Between the body and the raised deck of a delivery robot lies a black cover that keeps dust off the electronics. Datum: the robot's middle, y rearward, heights from the floor; mm.

- It stands on a plate at 215, with M4 threads at (±136, −122) and (±136, 45). Body outline: 450 square, corners of radius 25.
- A laser scanner, 76 across, at (0, −85) looks out ahead and to both sides above height 228. Keep below that ahead of y 70.
- Two antennas at (±70, 150), 36 across, reach 237. The deck's parts begin at 254.
- Deck posts, 32 across, at (±172, ±160), fitted afterwards.
- A loudspeaker at (0, 150). A lead with a 13 mm plug rises at (−120, 130).
- A control panel, 282 wide, fills the front as far back as y −180.
- It carries no load. Make 200 a year.

The antennas are taller than the scanner's view allows, so the cover has two levels. The front lies at 224. Behind y 75 a hump rises to 250, which leaves 10.5 mm above the antennas. The hump blocks the scanner's view to the rear, which the brief does not ask for.

A large, thin shell without load suits forming from ABS sheet at this volume. The process asks for draft and round edges: 3 degrees on the rim, 5 on the hump, and outer edges of radius 7. The sheet ends up 2.5 mm thick on the flats and about 2.3 mm on the hump's walls.

Four tapered wells reach down to the plate. The screws clamp their floors on metal, so the top does not sag under the heads.

A router then cuts the scanner's opening, 80 mm across, the front for the panel with 0.3 mm a side, and 34 mm holes for the posts. Seven 5 mm holes let the sound out, and a 14 mm hole passes the plug.

The scanner's opening is round, like the scanner, and leaves a gap of only 2 mm about it, to keep dust out. A rectangle of 120 × 110 mm would leave 22 mm free at each side of the scanner and 17 mm before and behind it, and dust would get in there.

CAD program (CadQuery, mm):

```python
"""Top cover."""

import math
import cadquery as cq

HALF = 225  # half the width and half the length
CORNER_R = 25
SKIRT_TOP = 215
SEAM_GAP = 0.6
RIM_TOP = 224
RIM_R = 7
FORMED_T, STRETCHED_T, WELL_T = 2.5, 2.1, 2.75  # the sheet on flats; the inset of the hump's inside, which with the draft leaves walls of 2.3; the sheet in the wells' floors
DRAFT = 3
HUMP_HALF, HUMP_FRONT, HUMP_TOP, HUMP_R, HUMP_DRAFT = 209, 75, 250, 7, 5
WELL_X, WELL_YS, WELL_D, WELL_FLOOR_D = 136, (-122, 45), 22, 14
SCANNER_Y = -85
SCANNER_HOLE_D = 80  # 2 clear all round the scanner, against dust
POST_X, POST_Y, POST_D = 172, 160, 32
SPEAKER_Y = 150
DECK_LEAD, DECK_LEAD_D = (-120, 130), 14  # it passes the lead's plug
PANEL_HALF = 141
PANEL_BACK = -180


def ring_of(radius, count, start=0):
    return [(radius * math.cos(a), radius * math.sin(a)) for a in (math.radians(start + 360 * k / count) for k in range(count))]


WELLS = [(side * WELL_X, y) for side in (-1, 1) for y in WELL_YS]
POSTS = [(side * POST_X, end * POST_Y) for end in (-1, 1) for side in (-1, 1)]


def rounded_rect(width, height, radius):
    return cq.Sketch().rect(width, height).vertices().fillet(radius).reset()


def top_cover_form(under, low=SKIRT_TOP):
    """The top cover as a solid, from low up to a depth under its skin."""
    half = HALF - under + (SKIRT_TOP - low) * math.tan(math.radians(DRAFT))
    wall, floor = (STRETCHED_T, 0) if under else (0, WELL_T)
    form = (
        cq.Workplane(origin=(0, 0, low))
        .placeSketch(rounded_rect(2 * half, 2 * half, CORNER_R + half - HALF))
        .extrude(RIM_TOP - under - low, taper=DRAFT)
        .faces(">Z")
        .edges()
        .fillet(RIM_R - under)
    )
    hump = (
        cq.Workplane(origin=(0, (HUMP_FRONT + HUMP_HALF) / 2, RIM_TOP - under))
        .placeSketch(rounded_rect(2 * (HUMP_HALF - wall), HUMP_HALF - HUMP_FRONT - 2 * wall, CORNER_R - wall))
        .extrude(HUMP_TOP - RIM_TOP, taper=HUMP_DRAFT)
    )
    form = form.union(hump).faces(">Z").edges().fillet(HUMP_R - 1.3 * under)
    rim = form.faces("|Z").faces(">Z[-2]").val()
    form = form.newObject(rim.innerWires()[0].Edges()).fillet(2 + under)

    # screw wells that stand on the upper plate
    well_r = WELL_D / 2 + under / 2
    well = cq.Solid.makeCone(WELL_FLOOR_D / 2 + under / 2, well_r, RIM_TOP - under - SKIRT_TOP - floor)
    wells = (
        cq.Workplane(origin=(0, 0, SKIRT_TOP + floor))
        .pushPoints(WELLS)
        .eachpoint(lambda loc: well.moved(loc), True)
    )
    return (
        form.cut(wells)
        .edges("%CIRCLE")
        .filter(lambda e: abs(e.radius() - well_r) < 1e-3)
        .fillet(4 - under)
    )


SOUND_HOLES = [(x, SPEAKER_Y + y) for x, y in [(0, 0), *ring_of(12, 6)]]

openings = (
    cq.Sketch()
    .push([(0, PANEL_BACK + SEAM_GAP / 2 - 80 / 2)])
    .rect(2 * PANEL_HALF + SEAM_GAP, 80)
    .reset()
    .vertices()
    .fillet(5)
    .reset()
    .push([(0, SCANNER_Y)])
    .circle(SCANNER_HOLE_D / 2)
    .reset()
    .push(POSTS)
    .circle(POST_D / 2 + 1)
    .reset()
    .push(WELLS + SOUND_HOLES)
    .circle(2.5)
    .reset()
    .push([DECK_LEAD])
    .circle(DECK_LEAD_D / 2)
    .reset()
)

cover = (
    top_cover_form(0)
    .cut(top_cover_form(FORMED_T, SKIRT_TOP - 5))
    .cut(
        cq.Workplane(origin=(0, 0, SKIRT_TOP - 1))
        .placeSketch(openings)
        .extrude(HUMP_TOP - SKIRT_TOP + 2)
    )
)

result = cover
```
